A servo motor's rotor, 0.75 kg and up to 4,500 rpm, must be balanced to G2.5 in two planes by removing metal, but its magnets and shaft may not be drilled. One sacrificial piece goes at each end of the magnets, 12,000 a year, on a ground 16.98 js6 seat; at the front it also fills the 3 mm between a 20 mm shaft shoulder and the magnets' core, and so places the core. It lies right at the ends of the magnets, which reach 32.6 diameter, and must pass a 34 mm stator bore with the rotor.

Steel across the ends of the magnets would short-circuit part of their flux, so the ring must not be magnetic. Aluminium would do, but a hole in it removes only a third of the weight. Brass C360 is heavy and turns and drills cleanly.

G2.5 at 4,500 rpm allows 2.5 / 471 = 5.3 µm of offset, or about 4 g mm for this rotor and 2 g mm in each plane. A hole 3 across and 2.5 deep takes off 0.15 g at a radius of about 13.5, which is 2 g mm. One small hole is thus a sensible step of correction. It must be cut flat-bottomed, with a 3 mm end mill, which leaves 0.5 of brass under it; the 118° point of a common drill would reach 0.9 deeper, 0.4 past the ring and into the core and magnets.

The outside is 31, which puts the holes far out yet keeps the ring below the magnets' diameter. The 17 H7 bore slides onto the seat, to be bonded. The ring is 3 thick at both ends, so one part serves both, and it is bored and parted off from bar.

CAD program (FreeCAD, mm):

```python
"""Balance ring."""

import FreeCAD as App
import Part
from FreeCAD import Vector

CORE_BORE = 17
BALANCE_D, BALANCE_T = 31, 3  # a ring at each end is drilled until the rotor is within G2.5; a hole of 3 x 2.5 takes off 2 g mm


def half_section(points):
    """The face that is revolved about Z, from (radius, z) corners."""
    corners = [Vector(r, 0, z) for r, z in points]
    return Part.Face(Part.makePolygon(corners + corners[:1]))


def ring_section(bore, outside, length, edge):
    """Half section of a ring from z = 0 with all four edges chamfered."""
    a, b = bore / 2, outside / 2
    return half_section([(a + edge, 0), (b - edge, 0), (b, edge), (b, length - edge), (b - edge, length), (a + edge, length), (a, length - edge), (a, edge)])


# The holes differ from rotor to rotor and are not drawn
ring = ring_section(CORE_BORE, BALANCE_D, BALANCE_T, 0.3).revolve(Vector(0, 0, 0), Vector(0, 0, 1), 360)

result = ring
Part.show(result)
```
